An M12 inductive sensor of 30 g, 34 mm long in its thread, must look at a target that passes once a turn on a chuck spindle. Measured from the front edge of the housing's flat side, two M5 threads lie 17 mm back, 9 mm above and below the spindle's height, and the sensor's axis belongs 13 mm ahead, square to that side, with its face 5.7 mm out from it. The target sweeps 4.2 mm outside the plane of the side from 11 mm ahead of the edge onward, the sensor is clamped by two 4 mm nuts, and its position along the spindle must be adjustable; 400 a year, in metal dust.

The sensor weighs 30 g, so the part needs stiffness against a tugged cable more than strength. A 30 mm wide strip of 2 mm S355, laser-cut and bent twice, is enough and needs no tool of its own.

The strip lies on the housing, steps outward and runs on past the front edge as a shelf, with its outer face 21 mm from the housing's side. The step makes room for the inner nut, which stays over 10 mm clear of the target's path. The shelf has a 12.4 mm hole for the sensor.

The two M5 holes are slots, 16 mm long, so the bracket can slide along the spindle before it is tightened. The sensing gap is set separately, by the two nuts on the sensor's thread. The outer corners are rounded to 4 mm.

CAD program (build123d, mm):

```python
"""Sensor bracket.

X runs forward along the spindle from the strip's rear end, 32 mm behind the front edge of the housing's side.
Y points up from the spindle's height, and Z outward from that side.
BRACKET_X and SENSOR_X count from the housing's rear face, 122 mm behind the front edge.
"""

from build123d import *

CLEAR = {3: 3.4, 4: 4.5, 5: 5.5, 6: 6.6, 8: 9, 10: 11}
SHEET, BEND_R = 2, 2
BRACKET_X, BRACKET_WEB, BRACKET_L, BRACKET_OUT, BRACKET_W, BRACKET_CORNER = 90, 27, 55, 21, 30, 4
BRACKET_SLOT_X = 12
BRACKET_SLOT_L = 16
BRACKET_ROWS = (-9, 9)
SENSOR_X = 135
SENSOR_D = 12
DOWN = (Align.CENTER, Align.CENTER, Align.MAX)


def rounded(corners, plane=Plane.XY):
    """A sketch through (x, y, corner radius)."""
    with BuildSketch(plane) as sketch:
        Polygon(*[c[:2] for c in corners], align=None)
        for x, y, r in corners:
            if r:
                fillet(sketch.vertices().sort_by_distance((x, y, 0))[0], r)
    return sketch.sketch


def drill(d, depth):
    Cylinder(d / 2, depth, align=DOWN, mode=Mode.SUBTRACT)


bend, web, out = BEND_R + SHEET, BRACKET_WEB, BRACKET_OUT
side = [(0, 0, 0), (web + SHEET, 0, bend), (web + SHEET, out - SHEET, BEND_R), (BRACKET_L, out - SHEET, 0), (BRACKET_L, out, 0), (web, out, bend), (web, SHEET, BEND_R), (0, SHEET, 0)]
with BuildPart() as bracket:
    extrude(rounded(side, Plane.XZ), BRACKET_W / 2, both=True)
    ends = bracket.edges().filter_by(Axis.Z).group_by(Axis.X)
    fillet(ends[0] + ends[-1], BRACKET_CORNER)
    with BuildSketch():
        with Locations([(BRACKET_SLOT_X, y) for y in BRACKET_ROWS]):
            SlotOverall(BRACKET_SLOT_L, CLEAR[5])
    extrude(amount=SHEET, mode=Mode.SUBTRACT)
    with Locations((SENSOR_X - BRACKET_X, 0, out)):
        drill(SENSOR_D + 0.4, SHEET)

result = bracket.part
```
